- Joins a robot tool coupling, above, to a hand clamp, below, whose screws don't line up.
- Datum: the plate's upper face on the tool axis; depth downward, in mm.
- Above: coupling body, 62 square. Its lock ring, 42 across, stands 1 mm below the datum. Four M4 screws come down at (±25, ±8) and reach 5.5 deep.
- Below: the clamp's round pedestal, 38 across, centred at (12, −8). Two M5 screws come up at (12, 2) and (12, −18) and reach 5.5 into the plate.
- Two 4 mm dowels stand 5 mm out of the pedestal at (−0.1, −1) and (24.1, −15).
- Greatest tilting moment: 25 N m, in a collision.
- Room between coupling and clamp: 8 mm.
- 300 a year.

The screws from below set the thickness. They reach 5.5 mm in, and above them the plate needs a recess for the lock ring. The recess is 42.2 mm across and 1.2 mm deep, so the ring has 0.2 mm of room and never carries the plate. With 7 mm in all, 5.8 mm remain under it, and the M5 screws end 0.3 mm short of its floor.

In a collision the pedestal tips about its edge, and the farther M5 screw takes about 790 N. Its 5.5 mm of thread in 6061 carries that easily. All six threads go right through, which is simplest to tap. The dowel holes are 4.03 mm, a slip fit, because the dowels belong to the clamp. The outline matches the coupling's 62 mm square. The plate is milled from both faces and anodised.

CAD program (CadQuery, mm):

```python
"""Tool plate. z = 0 on its underside, and z runs upward; the brief's datum, the upper face, is at z = 7."""

from math import cos, radians, sin
import cadquery as cq


def polar(r, angle):
    return r * cos(radians(angle)), r * sin(radians(angle))


def corners(x, y):
    return [(x, y), (-x, y), (-x, -y), (x, -y)]


DOWEL_SLIP = {3: 3.03, 4: 4.03}
TOOL_PLATE_T = 7
COUPLING_W = 62
COUPLING_R = 1.5
RACE_FLANGE_D = 42
RACE_PILOT_H = 1
RACE_ROOM_D, RACE_ROOM_Z = RACE_FLANGE_D + 0.2, TOOL_PLATE_T - RACE_PILOT_H - 0.2
TOOL_SCREWS = corners(25, 8)
PEDESTAL_AT = (12, -8)
CLAMP_SCREWS = [(PEDESTAL_AT[0], PEDESTAL_AT[1] + y) for y in (10, -10)]
CLAMP_DOWELS = [tuple(a + b for a, b in zip(PEDESTAL_AT, polar(14, angle))) for angle in (150, 330)]


result = (
    cq.Workplane("XY")
    .rect(COUPLING_W, COUPLING_W)
    .extrude(TOOL_PLATE_T)
    .edges("|Z")
    .fillet(COUPLING_R)
    .faces(">Z")
    .workplane(origin=(0, 0, TOOL_PLATE_T))
    .hole(RACE_ROOM_D, TOOL_PLATE_T - RACE_ROOM_Z)
    .pushPoints(TOOL_SCREWS)
    .hole(4)
    .pushPoints(CLAMP_SCREWS)
    .hole(5)
    .pushPoints(CLAMP_DOWELS)
    .hole(DOWEL_SLIP[4])
)
```
